This is the load-carrying shell of a robot's thigh, 2 a year. It should look like a smooth tapered limb, no more than 150 across, and be light, because the hip has to lift it.

Datum is the upper, open end. A cap fits inside it: 24 deep, 131.9 across at the top, narrowing by 4.3 degrees a side. The cap has four M4 threads, 15 down, square to its sloping rim and a quarter turn apart. The lower end, 219 below the datum, is closed. The knee fork bolts flat against it with four M5 on a 48 circle, into a threaded plate 86 across and 8 thick that lies inside on the floor.

The hip bends the upper end with up to 70 N m, the knee the lower end with 39 N m.

A closed, tapered shell with a thin wall suits spinning, and the cap's 4.3 degree taper lets it come off the mandrel. A rolled cone would need one welded seam down its side and another round the floor. I use 5052, which forms well, and spin it in three stages.

Carrying the cap's taper over the whole length takes the outside from 136 to 103. The wall is 2 mm. Bending stress at the top is only 70,000 / (π x 67² x 2) = 2.5 MPa. The cap's screws decide the thickness more: each takes about 380 N, or 48 MPa on 4 x 2 mm of wall.

The inner corner radius is 5, which leaves the floor flat to 90 for the 86 plate. The floor has four 5.5 holes and a 20 mm hole in the middle. The cap's holes are drilled in a jig, square to the slope.

CAD program (CadQuery, mm):

```python
"""Thigh cone."""

import cadquery as cq

CLEAR = {2: 2.4, 2.5: 2.9, 3: 3.4, 4: 4.5, 5: 5.5, 6: 6.6, 8: 9, 10: 11}
TWIST_PCD = 48

THIGH_TOP, THIGH_END, THIGH_D, THIGH_END_D, THIGH_WALL, THIGH_CORNER, THIGH_HOLE = 75, 294, 136, 103, 2, 5, 20
THIGH_SLOPE = (THIGH_D - THIGH_END_D) / 2 / (THIGH_END - THIGH_TOP)
CAP_SCREW_Z = 15


def thigh_bore(down):
    """Inside diameter of the cone, so far down from its mouth."""
    return THIGH_D - 2 * THIGH_WALL - 2 * THIGH_SLOPE * down


length = THIGH_END - THIGH_TOP
cone = (
    cq.Workplane("XZ")
    .polyline([
        (THIGH_HOLE / 2, -length),
        (THIGH_END_D / 2, -length),
        (THIGH_D / 2, 0),
        (thigh_bore(0) / 2, 0),
        (thigh_bore(length - THIGH_WALL) / 2, THIGH_WALL - length),
        (THIGH_HOLE / 2, THIGH_WALL - length),
    ])
    .close()
    .revolve(360, (0, 0, 0), (0, 1, 0))
)

# The inner corner goes first: the outer radius would break through a sharp one.
cone = cone.faces("%PLANE").faces(">Z[1]").edges(cq.selectors.RadiusNthSelector(-1)).fillet(THIGH_CORNER)
cone = cone.faces("<Z").edges(cq.selectors.RadiusNthSelector(-1)).fillet(THIGH_CORNER + THIGH_WALL)

twist_holes = (
    cq.Workplane("XY", origin=(0, 0, -length))
    .polarArray(TWIST_PCD / 2, 45, 360, 4)
    .circle(CLEAR[5] / 2)
    .extrude(THIGH_WALL)
)
cone = cone.cut(twist_holes)

# Four screw holes square to the cone, from just inside its inner face.
screw_hole = (
    cq.Workplane(cq.Plane(origin=(thigh_bore(CAP_SCREW_Z) / 2, 0, -CAP_SCREW_Z), xDir=(0, 1, 0), normal=(1, 0, -THIGH_SLOPE)))
    .workplane(offset=-1)
    .circle(CLEAR[4] / 2)
    .extrude(THIGH_WALL + 2)
)
for angle in range(45, 360, 90):
    cone = cone.cut(screw_hole.rotate((0, 0, 0), (0, 0, 1), angle))

result = cone
```
